At the foot of a lifting column, one part must steady the lower end of a hanging ball screw and carry its drive, 40 times a year. With the screw's axis as origin, x forward: a ball bearing 40 × 80 × 18 guides the screw, whose height may be 3 mm out either way; a reducer with a 70 mm spigot and four M8 screws on a 100 mm circle stands at (102.4, 80.0), its pinion and the screw's gear meshing below, inside a hung sheet guard; a brake 130 mm across stands round the screw on three M6 screws, on a 116 mm circle. Four posts with M12 screws support it at (166, 15), (96, 162), (25, 122) and (78, −86), 59 above the frame on which they stand. A cross tube closes the space at x −130, and uprights stand 123 mm to either side behind x −54. The gears push apart with under 1 kN, and the screw's true position shows only once the lift runs.

The forces are small; position is what matters. Both seats are therefore bored in one set-up in a single plate, which fixes the gears' centre distance at 130 whatever happens around it.

The plate is 25.4 mm S355, plasma-cut. Its bearing seat is a plain 80 mm bore right through, so the 18 wide bearing can slide 3.7 either way and the screw is never pushed from below.

The holes over the posts are 13.5 for M12. The plate can thus float 0.75 until the running screw has centred it. Two 12 mm dowel holes, well apart, are then reamed on into the frame below, and their dowels fix it for good.

Reducer and brake bolt straight to the plate, the brake in tapped holes. The outline keeps 6 from the cross tube and passes between the uprights. Three M5 threads in its edges hold a sheet guard round the gears.

The part in FreeCAD (millimetres):

```python
"""Gear plate. The origin lies on its underside, 208 forward of the screw's axis."""

import math
import FreeCAD as App
import Part
from FreeCAD import Vector

PLATE_25 = 25.4
LEAD_IN = 0.5  # chamfer on turned edges and bores
PITCH = {3: 0.5, 4: 0.7, 5: 0.8, 6: 1, 8: 1.25, 10: 1.5, 12: 1.75, 16: 2, 20: 2.5}  # ISO 261 coarse
CORE = {3: 2.5, 4: 3.3, 5: 4.2, 6: 5, 8: 6.8, 10: 8.5, 12: 10.2, 16: 14, 20: 17.5}
CLEAR = {3: 3.4, 4: 4.5, 5: 5.5, 6: 6.6, 8: 9, 10: 11, 12: 13.5, 16: 17.5, 20: 22}  # ISO 273 medium
UP = Vector(0, 0, 1)


def polar(radius, angle, centre=(0, 0)):
    return centre[0] + radius * math.cos(math.radians(angle)), centre[1] + radius * math.sin(math.radians(angle))


def bolt_circle(across, count, start=0, centre=(0, 0)):
    return [polar(across / 2, start + 360 * k / count, centre) for k in range(count)]


def grid(xs, ys):
    return [(x, y) for x in xs for y in ys]


SCREW_AT = (-208, 0)
LIFT_MODULE = 2.5
LIFT_TEETH = 64
LIFT_PINION_TEETH = 40
LIFT_ANGLE = 38
LIFT_DRIVE_AT = polar(LIFT_MODULE * (LIFT_TEETH + LIFT_PINION_TEETH) / 2, LIFT_ANGLE, SCREW_AT)
GUARD_LINE = [(-258, -114), (-108, -114), (-20, 0), (-20, 130), (-90, 184), (-135, 184), (-245, 118)]
GEAR_PLATE = [*GUARD_LINE[1:-1], (-255, 112), *grid((-332,), (112, GUARD_LINE[0][1]))]  # uprights and cross tie close the guard behind
PILLAR_HOLES = [(-42, 15), (-112, 162), (-183, 122), (-130, -86)]
PULL_DOWEL = (12, 100)
GEAR_DOWELS = [(-68, -25), (-165, -98)]
LIFT_REDUCER = dict(circle=100, nose=70)
BEARING_6208 = (40, 80, 18)
BRAKE_HOLES = bolt_circle(116, 3, 0)
# middle of each guarded edge, and the direction into the plate
GUARD_SEATS = [(Vector((xa + xb) / 2, (ya + yb) / 2, PLATE_25 / 2), Vector(ya - yb, xb - xa, 0)) for (xa, ya), (xb, yb) in zip(GUARD_LINE[::2], GUARD_LINE[1::2])]


def outline(points):
    corners = [Vector(x, y, 0) for x, y in points]
    return Part.Face(Part.makePolygon(corners + corners[:1]))


def holes(places, d):
    return [Part.makeCylinder(d / 2, PLATE_25 + 2, Vector(x, y, -1)) for x, y in places]


def blind_tap(place, inward, d, depth):
    return [
        Part.makeCylinder(d / 2, depth, place, inward),
        Part.makeCylinder(CORE[d] / 2, depth + 3 * PITCH[d], place, inward),
    ]


def seat(place, d, z, depth):
    """A bored seat that opens upward at z, with its lead-in."""
    x, y = place
    return [
        Part.makeCylinder(d / 2, depth, Vector(x, y, z - depth)),
        Part.makeCone(d / 2 - LEAD_IN, d / 2 + LEAD_IN, 2 * LEAD_IN, Vector(x, y, z - 2 * LEAD_IN)),
    ]


def shifted(places, by):
    return [(x + by[0], y + by[1]) for x, y in places]


def reducer_holes(reducer, at, turn=0):
    return bolt_circle(reducer["circle"], 4, 45 + turn, at)


plate = outline(GEAR_PLATE).extrude(UP * PLATE_25)
uprights = [e for e in plate.Edges if e.BoundBox.ZLength > PLATE_25 / 2]
plate = plate.makeFillet(15, uprights)

cutters = seat(SCREW_AT, BEARING_6208[1], PLATE_25, PLATE_25)
cutters += seat(LIFT_DRIVE_AT, LIFT_REDUCER["nose"], PLATE_25, PLATE_25)
cutters += holes(reducer_holes(LIFT_REDUCER, LIFT_DRIVE_AT), CLEAR[8])
cutters += holes(PILLAR_HOLES, CLEAR[12])
cutters += holes(GEAR_DOWELS, PULL_DOWEL[0])
cutters += holes(shifted(BRAKE_HOLES, SCREW_AT), 6)
for place, inward in GUARD_SEATS:
    cutters += blind_tap(place, inward, 5, 10)

for cutter in cutters:
    plate = plate.cut(cutter)

result = plate.removeSplitter()
Part.show(result)
```
